When a 17 kg battery slides into its tray on a drone, something must centre its rear end so that the 6.6 mm hole in a fixing lug meets an M6 thumb screw. The tray is 128 mm wide inside and the battery 122 mm, with upright corners rounded to 10 mm. Measured forward from the screw's axis, the battery's rear face stops at 18 mm, and the tray's side wall is plain from there to 120 mm, where lightening holes begin. The wall is 40 mm high with a 2 mm bend radius at its foot. One piece goes on each wall. The battery is changed after every flight, often with wet, dusty hands. The yearly need is 160.

There is 3 mm between battery and wall on each side. A strip 2.5 mm thick leaves 0.5 mm, enough to slide freely. The lug's hole gives the screw 0.3 mm each way, so a battery that lies against one strip is still about 0.2 mm off, and needs a slight sideways push by hand as the screw goes in. That misses the need. The strip must become 2.7 mm thick, with 0.3 in place of 0.5 in GUIDE_T: the battery then has 0.3 mm on each side, which still lets it slide and is no more than the hole gives.

The strip is 100 mm long, so it fits the plain stretch of wall, and 14 mm high, so it can sit above the bend. Over the last 25 mm at each end it thins to 1 mm. The battery's front corners, being rounded, slip past the 1 mm end and ride up this ramp instead of striking an edge. Both ends are alike, so one shape serves either wall and cannot be fitted backwards.

I sinter it in PA12, which slides well on a painted case and needs no mould. The flat back is bonded to the wall, so no screw head stands in the battery's way.

CAD program (CadQuery, mm):

```python
"""Battery guide. Bonded inside the tray's wall, which is z = 0; it guides the battery's lug toward the thumb screw.

x runs along the tray. The origin is the middle of the strip's back, 68 mm forward of the screw's axis and 14 mm above the tray's floor.
"""

import cadquery as cq

TRAY_W = 132
TRAY_T = 2
BATTERY_W = 122
GUIDE_L = 100
GUIDE_H = 14
GUIDE_LEAD = 25
GUIDE_T = (TRAY_W - BATTERY_W) / 2 - TRAY_T - 0.5


def both_sides(half):
    return half + [(-x, y) for x, y in reversed(half)]


guide = (
    cq.Workplane("XZ")
    .polyline(both_sides([(GUIDE_L / 2, 0), (GUIDE_L / 2, 1), (GUIDE_L / 2 - GUIDE_LEAD, GUIDE_T)]))
    .close()
    .extrude(GUIDE_H / 2, both=True)
)

result = guide
```
